On a checkweigher, a thin deck supports the belt above a load cell. We need the piece between deck and cell, 20 a year.

Datum is the point on the cell's top seat midway between its two M6 screws. The seat is 36 mm wide across the belt, and along the belt it reaches 20 mm one way and 15 mm the other. The screws come up through the cell, 9 mm to each side of the datum across the belt, and stand 8 mm above the seat. The deck's underside is 10 mm above the seat. The deck is 3 mm stainless sheet, 294 mm wide and 240 mm long, centred over the datum, with folded edges 288 mm apart inside; its top must stay unbroken.

Portions weigh 0.5 kg, but a hand may press anywhere on the deck with 200 N. The deck comes off with the piece for repair. Wet cleaning nightly.

A 36 mm seat can't hold a 294 mm deck of 3 mm sheet steady, so the piece has to spread the support across the belt. It is a flat bar, 200 x 40 x 10 mm, in stainless 304, laser-cut with 5 mm corners and welded under the deck.

The 10 mm thickness fills the gap. It also takes the two M6 threads, 18 mm apart: the screws enter 8 mm and stop 2 mm short of the sheet, so the deck's top needs no holes.

With 200 N on the deck's side edge, 129 mm from the seat, the bar sees 25.8 Nm on 667 mm³, or 39 MPa. Beyond the bar's end the sheet overhangs by only 47 mm.

At 40 mm along the belt it covers the seat fully and adds little dead weight to the cell.

CAD program (build123d, mm):

```python
"""Deck pad."""

from build123d import *

SIDES = (1, -1)
CUT = Mode.SUBTRACT
DECK_PAD_T = 10
CELL_BAR_W = 40
LOAD_BOLT = 9


def profile(points, plane=Plane.XY):
    """A closed outline; a point's third number rounds that corner."""
    if sum(a[0] * b[1] - a[1] * b[0] for a, b in zip(points, points[1:] + points[:1])) < 0:
        points = points[::-1]
    with BuildSketch(plane) as outline:
        Polygon(*[p[:2] for p in points], align=None)
        for p in points:
            if len(p) > 2:
                fillet(outline.vertices().sort_by_distance((p[0], p[1], 0))[0], p[2])
    return outline.sketch


def oblong(w, h, r, plane=Plane.XY):
    return profile([(-w / 2, -h / 2, r), (w / 2, -h / 2, r), (w / 2, h / 2, r), (-w / 2, h / 2, r)], plane)


def holes(points, d, plane=Plane.XY, reach=1000):
    """Through holes square to a plane."""
    with Locations(plane), Locations(*points):
        Cylinder(d / 2, 2 * reach, mode=CUT)


LOAD_BOLTS = [(s * LOAD_BOLT, 0) for s in SIDES]

with BuildPart() as p:
    extrude(oblong(200, CELL_BAR_W, 5), DECK_PAD_T)
    holes(LOAD_BOLTS, 6)

result = p.part
```
